This plate closes the right end of a chopper's floor and guides a sliding knife bank. Datum: the rotor axis, with points in mm behind and above it, and the side plate's inner face, against which the plate lies.

- Floor: a 3.4 mm sheet that ends on the plate's inner face. Its upper face follows radius 355 from 226° to 277° (from the rear, over the top), then runs straight on, 28 mm at the front and 280 mm at the rear. There it is folded down into a channel 41 mm deep, whose end the plate also closes.
- Side plate: M8 holes at (58, -381), (215, -355) and (-252, -276). The last bolt's head is inside.
- Bank: a 12 mm rod travels straight from (-297, -408) to (-211, -368), and the plate must stop it at both ends. The bank's sole runs 28 mm below the rod, from 51 mm down-slope of it to 46 mm up-slope, 18 to 25 mm inboard of the side plate. The bank's holes give the rod 0.3 mm each side. With the bank fully down-slope, the knives' 12 mm retaining rod, 61 mm down-slope of the first rod and 33 mm above it, must draw out past the plate.
- Lever: a 25 mm tube turns at (-79, -391).

The rod squeezes the plate with 4 kN; half the bank weighs 90 N. Dusty. 120 a year.

The plate must be an end wall, a slide and a stop at once. I cut it from 4.76 mm mild steel S235 by laser and fold one flange; it is painted after welding to the floor.

The upper edge stands 6 mm above the floor's face, which leaves a land for the weld.

A slot 12.6 mm wide and 106 mm long, at 25°, gives the rod 0.3 mm each side and stops it after 94 mm.

The sole slides on the flange, whose face is 0.6 mm below it. The flange reaches 34 mm in from the side plate, 9 mm past the sole. It is 214 mm long: 97 mm of sole, 94 mm of travel and some to spare, so the bank is carried at every setting. Its free corners are rounded to 15 mm.

The lever's hole is 25.8 mm. Two bolt holes are round; the front one is a 9 mm square that holds a carriage bolt whose head is out of reach.

CAD program (CadQuery, mm):

```python
"""Right cheek. X runs to the rear and Y up from the rotor axis, Z outward from the plate's inboard face; the side plate's inner face is at Z = PLATE."""

from math import cos, radians, sin, tan
import cadquery as cq

PLATE, PLATE_R = 4.76, 5
M8_HOLE = 9
M8_SQUARE = 9
FLOOR_R, FLOOR_FROM, FLOOR_TO, FLOOR_LEAD, FLOOR_TAIL = 355, 226, 277, 28, 280
RAIL_LAND = 12
CHEEK_LAND, CHEEK_EDGE = 6, [(340, -366), (60, -404), (-80, -420), (-110, -405), (-133, -362)]
CHEEK_CORNERS = [3, FLOOR_R - CHEEK_LAND, 6, 6, 20, 25, 25, 6, 0, 0, 10, 20]
FLOOR_BOLTS = [(58, -381), (215, -355)]
LOCATOR_BOLTS = [(-277, -203), (-252, -276)]
SLIDE_ANGLE, STROKE = 25, (-29, 65)  # fully back, the knives are under the floor and their retaining rod clears the cheeks
TENSION_U, TENSION_V = -412, -244  # the tension rod passes under the knives
ROD_D = 12
ROD_HOLE = 12.6
SHOE_V = -272
GUIDE_NOSE, GUIDE_END, GUIDE_FLANGE_TO, GUIDE_FLANGE, GUIDE_R = [(-375, -143), (-491, -193)], -497, -283, 34, 15
GUIDE_V = SHOE_V - 0.6  # the flange on which the frame slides
PIVOT_AT = (-79, -391)
PIVOT_HOLE = 25.8


def polar(r, angle, start=(0, 0)):
    return (start[0] + r * cos(radians(angle)), start[1] + r * sin(radians(angle)))


def turned(u, v, angle=SLIDE_ANGLE):
    return polar(v, angle + 90, polar(u, angle))


def across(point, angle):
    """The plane of a section through point, square to the direction angle: x to its left, y along the rotor."""
    return cq.Plane(origin=(*point, 0), xDir=(*polar(1, angle + 90), 0), normal=(*polar(1, angle), 0))


def outline(points, radii):
    """A closed polyline with each corner rounded to its own radius."""
    shape = cq.Workplane("XY")
    for i, (point, radius) in enumerate(zip(points, radii)):
        corner = cq.Vector(*point)
        before = (cq.Vector(*points[i - 1]) - corner).normalized()
        after = (cq.Vector(*points[(i + 1) % len(points)]) - corner).normalized()
        half = before.getAngle(after) / 2
        start = corner + before * (radius / tan(half))
        middle = corner + (before + after).normalized() * (radius / sin(half) - radius)
        end = corner + after * (radius / tan(half))
        shape = shape.lineTo(start.x, start.y) if i else shape.moveTo(start.x, start.y)
        if radius:
            shape = shape.threePointArc((middle.x, middle.y), (end.x, end.y))
    return shape.close()


def flange(plane, root, t, radius, height):
    """The section of a flange that bends down from a sheet's edge at x = root."""
    bend = radius + t
    return (
        cq.Workplane(plane)
        .moveTo(root, t)
        .threePointArc(polar(bend, 135, (root, -radius)), (root - bend, -radius))
        .lineTo(root - bend, t - height)
        .lineTo(root - radius, t - height)
        .lineTo(root - radius, -radius)
        .threePointArc(polar(radius, 135, (root, -radius)), (root, 0))
        .close()
    )


def floor_path(r, tail=FLOOR_TAIL):
    """The floor's lead-in, the corner of its rolled arc and its rear end, at radius r."""
    return [polar(FLOOR_LEAD, FLOOR_FROM - 90, polar(r, FLOOR_FROM)), polar(r / cos(radians(FLOOR_TO - FLOOR_FROM) / 2), (FLOOR_FROM + FLOOR_TO) / 2),
            polar(tail, FLOOR_TO + 90, polar(r, FLOOR_TO))]


root, play = GUIDE_V + PLATE_R, (ROD_HOLE - ROD_D) / 2
top = floor_path(FLOOR_R - CHEEK_LAND, FLOOR_TAIL + RAIL_LAND)
guide = [turned(GUIDE_FLANGE_TO + 2 * PLATE, root), turned(GUIDE_END, root), *[turned(*p) for p in GUIDE_NOSE[::-1]]]
cheek = (
    outline([*top, *CHEEK_EDGE, *guide], CHEEK_CORNERS)
    .pushPoints(FLOOR_BOLTS)
    .circle(M8_HOLE / 2)
    .pushPoints([LOCATOR_BOLTS[1]])
    .rect(M8_SQUARE, M8_SQUARE)
    .pushPoints([PIVOT_AT])
    .circle(PIVOT_HOLE / 2)
    .pushPoints([turned(TENSION_U + sum(STROKE) / 2, TENSION_V)])
    .slot2D(STROKE[1] - STROKE[0] - 2 * play + ROD_HOLE, ROD_HOLE, SLIDE_ANGLE)
    .extrude(PLATE)
)
section = flange(across(polar(GUIDE_END, SLIDE_ANGLE), SLIDE_ANGLE), root, PLATE, PLATE_R, GUIDE_FLANGE)
cheek = cheek.union(section.extrude(GUIDE_FLANGE_TO - GUIDE_END))
# the flange's two free corners
cheek = (
    cheek.faces("<Z")
    .edges(cq.selectors.ParallelDirSelector(cq.Vector(*polar(1, SLIDE_ANGLE + 90), 0)))
    .fillet(GUIDE_R)
)

result = cheek
```
